A bundle of fine wires runs through the middle of a robot joint and twists with every move, ±160° at most. Protect it from the metal it would rub on.

Along the joint's axis, z from the middle plane:
- Aluminium tube, 9.5 mm bore, z = −53.2 to 55.5. Its rear face is 14.9 mm across.
- In front of it, a metal disc with a 9.8 mm hole to z = 58.5, then a circuit board with a 10 mm hole to z = 60.1. All of these turn together.
- Behind, a fixed rubber grommet begins at z = −54.1. Don't touch it.

The bundle passes that grommet's 4.8 mm bore, and needs room to shift. Your part must stay in place without glue. 0 to 45 °C, dry, no grease. Yearly need: 800.

Twisting wires slide a little on whatever surrounds them, and no grease is allowed. PTFE has the low friction for that, and it comes as tubing that only needs cutting and, at both ends, shaping by heat.

The tubing is 9.7 mm outside with a 0.5 mm wall, and is pulled into the tube from the front before flanging. Squeezed to 9.5 mm there, it leaves an 8.5 mm passage for a bundle that fits through 4.8 mm.

It ends at z = 61.1, 1 mm beyond the circuit board. One piece so covers the edges of the tube, the disc and the board, where wires would otherwise chafe.

PTFE hardly takes glue, so the rear end is flanged hot once the liner lies in its tube. The lip is 11.1 mm across and 0.5 mm thick. It hooks over the tube's rear face, stops the liner from creeping forward and rounds off the entry. It ends at z = −53.7, which leaves 0.4 mm to the fixed grommet.

The lip doesn't stop the liner from creeping backward: 9.5 mm tubing would have no sure grip in a 9.5 mm bore, and after 0.4 mm the turning lip would rub on the grommet. Squeezed by 0.2 mm, the 9.7 mm tubing grips the bore, but PTFE creeps under lasting pressure and shrinks more than aluminium in the cold, so that grip fades. The front end never enters the tube and stays 9.7 mm across: it stands 0.1 mm a side over the tube's front edge, which stops it from creeping backward, and still passes the disc's 9.8 mm hole. Left to itself, the tubing would widen too gently past that edge to catch within 0.4 mm. So the front end is warmed, and cooled on an 8.7 mm plug pushed in as far as the edge, which sets the step square. The step is small and PTFE soft, so a first liner must be warmed to 45 °C and cooled to 0 °C in its tube, and then withstand a push from the front.

The part in FreeCAD (millimetres):

```python
"""Tube liner 25. Flanged hot over the tube's rear end; in front it bushes the disc and the sensor board."""

import FreeCAD as App
import Part
from FreeCAD import Vector

FRONT = 56
GEAR_TOP = 36
BRAKE_LENGTH = 14
PLATE_BACK = -35
SHAFT_STUB = 1.5
ENCODER_DROP = 3.2
TUBE_BORE = 4.75
LINER = 0.5
LINER_STEP = 0.1  # a side, over the tube's front edge: the tubing is that much wider than the tube's bore
OUTPUT_HEIGHT = 10
HUB_PILOT = 2.5
TUBE_DEPTH = 12
BOARD_RISE = 2.5
BOARD_THICK = 1.6
CHAMFER = 0.3

brake_end = PLATE_BACK - BRAKE_LENGTH
shaft_end = brake_end - SHAFT_STUB
encoder_face = shaft_end - ENCODER_DROP
tube_end = encoder_face + LINER
hub_face = GEAR_TOP + OUTPUT_HEIGHT
tube_top = hub_face - HUB_PILOT + TUBE_DEPTH
liner_top = FRONT + BOARD_RISE + BOARD_THICK + 1

top, end, bore, lip = liner_top, tube_end, TUBE_BORE - LINER, TUBE_BORE + 0.8
step, wide = tube_top, TUBE_BORE + LINER_STEP  # set hot on a plug

profile = [(bore, end - LINER + CHAMFER), (bore + CHAMFER, end - LINER), (lip, end - LINER), (lip, end),
           (TUBE_BORE, end), (TUBE_BORE, step), (wide, step), (wide, top),
           (wide - LINER, top), (wide - LINER, step), (bore, step)]
points = [Vector(r, 0, z) for r, z in profile]
section = Part.Face(Part.makePolygon(points + [points[0]]))

result = section.revolve(Vector(0, 0, 0), Vector(0, 0, 1), 360)
Part.show(result)
```
